This is what people see first, and what hits the floor first when the robot falls forward. It covers the front half of the torso and carries a lit signal.

Datum: centre of the waist joint's face, z up, front toward -y; a back cover meets it at y = 0. Above is a beam, x = ±83, front face y = -51, top z = 325, with M4 threads at z = 321, x = ±17.4 and ±52. Below is a block, x = ±41, front face y = -45, with M4 threads at z = 24, x = ±25. Side plates reach x = ±87, the heads of their screws up to 2.2 mm further, and cables come forward to y = -50. Shoulder clamps of 34.5 mm radius pass out sideways at z = 283.

The signal is an acrylic window, 49 × 12 × 3 mm with round ends, centred at z = 289. Behind it goes a lamp board, 70 × 16 × 1.6 mm, with screw holes at x = ±31. A hundred a year; it must come off from the front.

I treat it as the part that gets sacrificed: one shell that six button screws release from the front. A mould this size can't be paid back by 100 a year, so it is powder-printed in PA12, which dents and flexes before it breaks.

The wall is 2.2 mm. The face is crowned from foot to top, reaching y = -76 in the middle, which stiffens it and keeps it more than 20 mm off the cables there. Its long edges are chamfered. Six posts, 11 mm across, stand on the beam and the block, so a blow goes into the metal frame. The wells for the upper four screw heads run out upward as open slots, 8.2 mm wide: round ones would reach z = 325.1 and break through the top edge by 0.1 mm, which leaves a ragged feather edge.

Half-round cut-outs at z = 283 clear the shoulder clamps by 0.4 mm.

The window leans 11° with the chest. It is bonded from outside on to a 1.5 mm ledge, in a patch of thicker wall. Two posts hold the lamp board behind the window, so the light spreads before it reaches the acrylic. The board comes off with the cover.

The model, in build123d:

```python
"""Chest cover."""

from dataclasses import dataclass
from functools import cache
from math import atan2, cos, degrees, hypot, radians, sin
from build123d import *

CLEAR = {2: 2.2, 2.5: 2.8, 3: 3.4, 4: 4.5, 5: 5.5, 6: 6.6}  # clearance holes
BUTTON_SINK = 8.2  # for M4 button heads
WALL = 2.2  # printed covers
SEAM = 0.4  # gap between a cover and what it meets


@dataclass(frozen=True)
class Actuator:
    """One actuator size. Its axis is z, the link that it drives lies on z = 0, depths count from there."""

    name: str
    collar_d: float  # the black band in front of the clamp
    collar_end: float
    seat_d: float  # gripped by the clamp
    flat: float  # axis to its four flats; any of them keys it in the clamp cap
    body_end: float
    length: float
    thread_d: float  # of the ring that clamps the output bearing
    bearing: tuple  # crossed rollers, RA5008 or RAU4005: bore, outside, width
    bearing_top: float
    gear_d: float
    gear_len: float
    ring_teeth: int
    ring_mouth_d: float  # clears the carrier's front plate and the output bearing's inner ring
    fast_face: float  # tooth width of the two stages next to the motor; the output stage takes the rest of the ring
    gear_pin: tuple  # diameter and length of the three pins that key ring gear and stator
    stator_d: float
    gap_d: float
    stack_top: float
    stack: float
    winding: float
    rotor_bore: float
    rotor_bearing: tuple  # bore, outside, width
    disc_d: float  # of the rotor's encoder disc
    tracks: tuple  # radii of its master and nonius track: 32 and 31 pole pairs
    tube_bore: float
    tube_head_d: float
    hex_af: float
    head_d: float  # of the output flange
    pilot_d: float
    circle: float  # of the twelve output screws
    first_hole: float
    dowel_angle: float
    dowel: float
    screw: float  # output and clamp screws
    cap_screw: float
    cap_screw_r: float
    board_d: float
    socket_r: float  # axis to the mouths of the two lead sockets
    lead_d: float
    pin_d: float  # of the three phase pins
    pin_r: float
    bridge_r: float  # the transistors lie between this radius and the pins
    clamp_r: float
    clamp_w: float
    clamp_span: float
    clamp_pitch: float
    clamp_ear: float
    clamp_screw_len: float
    hub_d: float  # of a link, inside its split collar
    hub_len: float
    guard_d: float  # of that collar
    lug: float  # degrees that the collar's stop lug spans, from its split
    finger: tuple  # the fixed stop that it meets: from and to, in degrees from the middle of the clamp cap
    rated: float  # N m
    peak: float
    speed: float  # degrees a second, unloaded on a full pack


SMALL = Actuator(
    "Small", collar_d=60, collar_end=7, seat_d=57, flat=27.5, body_end=47, length=55, thread_d=54,
    bearing=(40, 51, 5), bearing_top=4, gear_d=50, gear_len=13, ring_teeth=108, ring_mouth_d=46, fast_face=2, gear_pin=(3, 4),
    stator_d=49, gap_d=35, stack_top=25, stack=19, winding=2, rotor_bore=29, rotor_bearing=(8, 16, 5), disc_d=34, tracks=(15.28, 11.68),
    tube_bore=6.6, tube_head_d=17, hex_af=13, head_d=44, pilot_d=35, circle=27, first_hole=0, dowel_angle=15, dowel=2,
    screw=3, cap_screw=2, cap_screw_r=26.5, board_d=50, socket_r=11.5, lead_d=3.5, pin_d=1.6, pin_r=21.6, bridge_r=15,
    clamp_r=34.5, clamp_w=24, clamp_span=63, clamp_pitch=14, clamp_ear=7.5, clamp_screw_len=12,
    hub_d=48, hub_len=11.5, guard_d=61, lug=14, finger=(-3, 17), rated=14, peak=45, speed=1150)
BOARD_T = 1.6
SHOULDER_RISE = 283  # waist flange to shoulder axis
TORSO_FOOT, TORSO_TOP = 18, 325
TORSO_HALF, TORSO_HIP, TORSO_BLADE = 98, 102, 249  # full width between these two heights
TORSO_TOP_HALF, TORSO_FOOT_HALF = 89.5, 49
CHEST_Y = (-62, -76, -56)  # at foot, middle and top
TORSO_CHAMFER = 12
TOP_SCREWS, TOP_SCREW_Z = (-52, -17.4, 17.4, 52), 321
FOOT_SCREWS, FOOT_SCREW_Z = (-25, 25), 24
BASE = (41, 45, 36)  # half width, half depth, top
BEAM = (83, 51, 8)  # half width, half depth, thickness of the top plate
SIDE_T = 4
LIGHT, LIGHT_Z = (49, 12), 289
WINDOW_Y = -61.6
LIGHT_TILT = 11
LAMP_DEPTH = 6.5
LAMP_SCREW_X = 31
X = Vector(1, 0, 0)
Y = Vector(0, 1, 0)
FAR = 400  # deep enough to pass through any piece


def front(y):
    """Sketch plane for (x, z); it extrudes toward -y."""
    return Plane.XZ.offset(-y)


def side(x):
    """Sketch plane for (y, z); it extrudes toward +x."""
    return Plane.YZ.offset(x)


def level(z):
    return Plane.XY.offset(z)


def polar(r, angle):
    return r * cos(radians(angle)), r * sin(radians(angle))


def outline(plane, *points):
    """A polygon; a third number rounds that corner."""
    with BuildSketch(plane) as sketch:
        Polygon(*[p[:2] for p in points], align=None)
        for p in points:
            if len(p) > 2:
                fillet(sketch.vertices().sort_by_distance((p[0], p[1], 0))[0], p[2])
    return sketch.sketch


def both_sides(*points):
    """The points of a right half, then their mirror images back again."""
    return (*points, *[(-p[0], *p[1:]) for p in reversed(points) if p[0]])


def panel(plane, u0, u1, v0, v1, r=0):
    return outline(plane, *[(u, v, r) if r else (u, v) for u, v in ((u0, v0), (u1, v0), (u1, v1), (u0, v1))])


def slot(plane, start, end, width):
    with BuildSketch(plane) as sketch:
        with Locations(((start[0] + end[0]) / 2, (start[1] + end[1]) / 2)):
            SlotCenterToCenter(hypot(end[0] - start[0], end[1] - start[1]), width, degrees(atan2(end[1] - start[1], end[0] - start[0])))
    return sketch.sketch


def pegs(points, way, d, length, mode=Mode.ADD):
    add([Solid.make_cylinder(d / 2, length, Plane(Vector(p), z_dir=way)) for p in points], mode=mode)


def drill(points, way, d, depth=FAR):
    pegs(points, way, d, depth, Mode.SUBTRACT)


def on(plane, points):
    return [plane.from_local_coords(p) for p in points]


def posts(points, way, d, within):
    """Screw posts that run from these points to a cover's wall."""
    add([Solid.make_cylinder(d / 2, FAR, Plane(Vector(p), z_dir=way)) & within for p in points])


def torso_outline(plane, inset=0):
    return outline(plane, *both_sides(
        (TORSO_HALF - inset, TORSO_TOP - inset), (TORSO_HALF - inset, TORSO_HIP + 0.3 * inset, 20), (TORSO_FOOT_HALF - 0.6 * inset, TORSO_FOOT + 0.2 + inset, 20 - inset)))


def torso_body(crown, inset=0):
    """One half from the seam at y = 0: a face crowned from foot to top, chamfered along its sides and foot."""
    way = 1 if crown[0] > 0 else -1
    foot, middle, top = (y - way * inset for y in crown)
    with BuildPart() as part:
        extrude(torso_outline(front(0), inset), -way * 100)
        with BuildSketch(side(-FAR / 2)):
            with BuildLine():
                face = ThreePointArc((foot, TORSO_FOOT - 1), (middle, (TORSO_FOOT + TORSO_TOP) / 2), (top, TORSO_TOP + 1))
                Polyline(face @ 1, (0, TORSO_TOP + 1), (0, TORSO_FOOT - 1), face @ 0)
            make_face()
        extrude(amount=FAR, mode=Mode.INTERSECT)
        face = part.faces().filter_by(GeomType.CYLINDER).sort_by(SortBy.AREA)[-1]
        chamfer(face.edges().sort_by(Axis.Z)[:-1], TORSO_CHAMFER - 0.6 * inset)
        lean = both_sides((TORSO_TOP_HALF - inset - 0.1, TORSO_TOP + 1), (2 * TORSO_HALF - TORSO_TOP_HALF - inset, 2 * TORSO_BLADE - TORSO_TOP), (FAR, 0))
        extrude(outline(front(FAR / 2), *lean), FAR, mode=Mode.INTERSECT)
    return part.part


def cover_screws(way):
    """Seats of a torso cover's six screws."""
    return [(x, way * (BEAM[1] + 4), TOP_SCREW_Z) for x in TOP_SCREWS] + [(x, way * (BASE[1] + 6), FOOT_SCREW_Z) for x in FOOT_SCREWS]


def torso_cover(crown):
    way = 1 if crown[0] > 0 else -1
    with BuildPart() as part:
        add(torso_body(crown))
        add(torso_body(crown, WALL), mode=Mode.SUBTRACT)
        posts([(x, way * BEAM[1], TOP_SCREW_Z) for x in TOP_SCREWS] + [(x, way * BASE[1], FOOT_SCREW_Z) for x in FOOT_SCREWS], way * Y, 11, torso_body(crown, WALL / 2))
        extrude(panel(level(TORSO_TOP - BEAM[2] - 5), -BEAM[0] - SEAM, BEAM[0] + SEAM, -BEAM[1], BEAM[1]), 20, mode=Mode.SUBTRACT)
        extrude(panel(level(0), -BASE[0] - SIDE_T - SEAM, BASE[0] + SIDE_T + SEAM, -BASE[1], BASE[1]), BASE[2], mode=Mode.SUBTRACT)
        drill([(-FAR / 2, 0, SHOULDER_RISE)], X, 2 * (SMALL.clamp_r + SEAM))
        drill(cover_screws(way), -way * Y, CLEAR[4], 7)
        drill(cover_screws(way)[4:], way * Y, BUTTON_SINK)
        for x, y, z in cover_screws(way)[:4]:  # open upward: a round well would leave a feather edge at the top
            extrude(slot(front(y), (x, z), (x, 2 * z), BUTTON_SINK), -way * FAR, mode=Mode.SUBTRACT)
    return part.part


def light_outline(plane, grow=0):
    reach = (LIGHT[0] - LIGHT[1]) / 2
    return slot(plane, (-reach, 0), (reach, 0), LIGHT[1] + 2 * grow)


LIGHT_PLANE = Plane((0, WINDOW_Y, LIGHT_Z), x_dir=X, z_dir=Vector(0, *polar(1, 180 - LIGHT_TILT)))
LAMP_PLANE = LIGHT_PLANE.offset(-LAMP_DEPTH)


@cache
def make_chest_cover():
    with BuildPart() as part:
        add(torso_cover(CHEST_Y))
        extrude(light_outline(LIGHT_PLANE.offset(-1.5), 2), 3)
        pegs(on(LAMP_PLANE, [(i * LAMP_SCREW_X, 0, BOARD_T) for i in (-1, 1)]), LIGHT_PLANE.z_dir, 6, LAMP_DEPTH - BOARD_T + 1.2)
        extrude(light_outline(LIGHT_PLANE, 0.15), 10, mode=Mode.SUBTRACT)
        extrude(light_outline(LIGHT_PLANE, -1.5), -3, mode=Mode.SUBTRACT)
        drill(on(LAMP_PLANE, [(i * LAMP_SCREW_X, 0, 0) for i in (-1, 1)]), LIGHT_PLANE.z_dir, 1.7, LAMP_DEPTH + 1.2)
    return part.part


result = make_chest_cover()
```
